An inductive switch in a gripper's body has to notice when the jaw above it reaches a chosen place. Design the target that travels with the jaw. x runs outwards along the travel, z up from the robot face.

- Slot in the jaw's underside: 20 wide, z 104.5 to 115.5, from x 51 to the open end at x 92, with R3.5 corners at the inner end.
- That end wall has an M5 thread at y −4, z 110, and is flat at y 4.
- The target must be set anywhere from x 53 outwards, finely, from the jaw's open end, and then stay put.
- Switch: M8, on the middle line, face at z 101.7; it wants about 1 mm of gap.
- The body below the jaw has a groove 12 wide with its floor at z 102.5.
- Signal length: 8 mm of jaw travel.
- 1,200 a year, in oily dust.

An inductive switch sees steel best, so the cam is free-cutting steel, milled to profile and blackened. It is 8 mm long, to give the 8 mm of signal.

The body is 19.8 wide and leaves 0.1 a side in the slot, so it slides without turning. A nose 8 wide reaches 1.7 below the jaw, to z 102.8. That is 1.1 from the switch and 0.3 above the groove's floor. The nose has 45° sides that blend into the body.

Two holes lie side by side, 4 off the middle. One is tapped M5 for a set screw that pushes against the slot's flat end and sets the distance. The other, 5.3 wide, passes the M5 screw that pulls the cam against it and locks both. Both turn from the open end. Two inner corners are cut 2 mm, so the cam goes further into the slot's round corners.

The model, in CadQuery:

```python
"""Switch cam. x = 0 is its inner end, and z = 0 the height of its two screws, 110 above the robot face."""

import cadquery as cq

M5_D = 5
LEAD_IN, SMALL_LEAD_IN = 0.5, 0.3
JAW_Z = 104.5
CAM_SLOT_WIDTH = 20
CAM_SLOT_Z = 115.5
CAM_LENGTH, CAM_PLAY, CAM_NOSE_WIDTH, CAM_NOSE, CAM_BLEND, CAM_CORNER = 8, 0.1, 8, 1.7, 3.5, 2
CAM_SCREW_Y = 4
CAM_SCREW_Z = 110
CAM_CLEAR = 5.3


def cam_body():
    """The cam's section, about the line between its two screws, extruded; the nose runs in the groove below the jaw."""
    low, high = JAW_Z - CAM_SCREW_Z, CAM_SLOT_Z - CAM_PLAY - CAM_SCREW_Z
    wide, nose = CAM_SLOT_WIDTH / 2 - CAM_PLAY, CAM_NOSE_WIDTH / 2
    side = [(nose, low - CAM_NOSE), (nose + CAM_NOSE, low), (wide, low), (wide, high - LEAD_IN), (wide - LEAD_IN, high)]
    root = nose + CAM_NOSE + 0.1
    return (
        cq.Workplane("YZ")
        .polyline(side + [(-y, z) for y, z in reversed(side)])
        .close()
        .extrude(CAM_LENGTH)
        .edges("|X")
        .edges(cq.selectors.BoxSelector((0, -root, low - 0.1), (CAM_LENGTH, root, low + 0.1)))
        .fillet(CAM_BLEND)
    )


# Chamfers let it go further into the slot's round corners
wide = CAM_SLOT_WIDTH / 2 - CAM_PLAY
corner = (
    cq.Workplane("XY")
    .polyline([(0, wide - CAM_CORNER), (CAM_CORNER, wide), (0, wide)])
    .close()
    .extrude(CAM_SLOT_WIDTH, both=True)
)
cam = cam_body().cut(corner).cut(corner.mirror("XZ"))

cam = (
    cam.copyWorkplane(cq.Workplane("YZ", origin=(CAM_LENGTH, 0, 0)))
    .pushPoints([(-CAM_SCREW_Y, 0)])
    .hole(CAM_CLEAR)
)
cam = (
    cam.copyWorkplane(cq.Workplane("YZ", origin=(CAM_LENGTH, 0, 0)))
    .pushPoints([(CAM_SCREW_Y, 0)])
    .cskHole(M5_D, M5_D + 2 * SMALL_LEAD_IN, 90)
)

result = cam
```
